Design the first reduction gear for a toy's 9 V motor. It takes the motor's speed down by about 2.45, and drives the next wheel with the same reduction again.

- Turns on a fixed 1.5 mm steel pin, dry, at up to 2120 rpm.
- Input: 11-tooth pinion, module 0.4, 20 degrees, profile shift +0.3, centre 7.6 mm away. Torque 5 mN m at stall.
- Output: 27-tooth wheel, module 0.4, shift -0.3, 1.6 mm wide, also 7.6 mm away.
- Along the pin, from the rear stop: input teeth from 0.05 to 2.05 mm, output wheel from 2.35 to 3.95 mm, front stop at 4.2 mm. Both stops are rings 3.4 mm across. Round the rear one runs a groove 0.45 mm deep, out to 7.4 mm across; beyond it the wall is level with the stop.
- The motor is sold as a toy, so noise matters more than life.
- 200,000 a year.

A ratio of 2.45 from 11 teeth means 27, and the same pair again gives the second step. So the part is a 27-tooth wheel and an 11-tooth pinion in one piece, which needs no joint to carry the torque.

The wheel is 1.6 mm wide and the pinion brings the length to 3.9 mm, leaving 0.3 mm of play in all. The pinion has a profile shift of +0.3, which thickens its weak roots, and the wheel -0.3, so the centres stay at 7.6 mm. At stall the pinion passes on 5 x 2.45 x 0.9 / 2.2 = 5 N, about 26 MPa at its roots.

Acetal runs dry on the steel pin, in a bore 0.08 mm over it. Both rows of teeth are formed in one half of the mould, so they stay concentric. The gate goes on the back, outside the 3.4 mm stop ring and 2.9 mm from the axis, so that its stub runs over the groove.

The model, in build123d:

```python
"""First cluster gear."""

import math
from functools import cache
from build123d import *

PITCH = 8.0
PRESSURE_ANGLE = 20
FINE_MODULE, PINION_TEETH, WHEEL_TEETH, FINE_SHIFT, FINE_BACKLASH = 0.4, 11, 27, 0.3, 0.07
FINE_FACE = 1.6
FINE_STEP = 2.2
FIRST_PINION = FINE_STEP + FINE_FACE + 0.1
DOWEL_D = 1.5


def polar(radius, degrees):
    return radius * math.cos(math.radians(degrees)), radius * math.sin(math.radians(degrees))


def gear_outline(module, teeth, backlash, z=0.0, shift=0.0):
    """Involute teeth, the first on +x."""
    pitch, angle = module * teeth / 2, math.radians(PRESSURE_ANGLE)
    base, tip, root = pitch * math.cos(angle), pitch + (0.9 + shift) * module, pitch - (1.2 - shift) * module
    involute = lambda a: math.tan(a) - a
    thickness = module * (math.pi / 2 + 2 * shift * math.tan(angle)) - backlash / 2
    half = lambda r: math.degrees(thickness / (2 * pitch) + involute(angle) - involute(math.acos(min(base / r, 1))))
    flank, step = (root, (pitch + base) / 2 + shift * module, tip), 360 / teeth
    with BuildSketch(Plane.XY.offset(z)) as outline:
        with BuildLine():
            for k in range(teeth):
                up, down = ([polar(r, k * step + side * half(r)) for r in flank] for side in (-1, 1))
                ThreePointArc(*up)
                Line(up[2], down[2])
                ThreePointArc(*down)
                Line(down[0], polar(root, (k + 1) * step - half(root)))
        make_face()
    return outline.sketch


def fine_pinion(z0, z1):
    extrude(gear_outline(FINE_MODULE, PINION_TEETH, FINE_BACKLASH, z0, FINE_SHIFT), z1 - z0)


def fine_wheel(face):
    extrude(gear_outline(FINE_MODULE, WHEEL_TEETH, FINE_BACKLASH, 0, -FINE_SHIFT), face)


@cache
def make_cluster(length):
    with BuildPart() as cluster:
        fine_wheel(FINE_FACE)
        fine_pinion(FINE_FACE, length)
        Cylinder(DOWEL_D / 2 + 0.04, 2 * PITCH, mode=Mode.SUBTRACT)
    return cluster.part


result = make_cluster(FIRST_PINION)
```
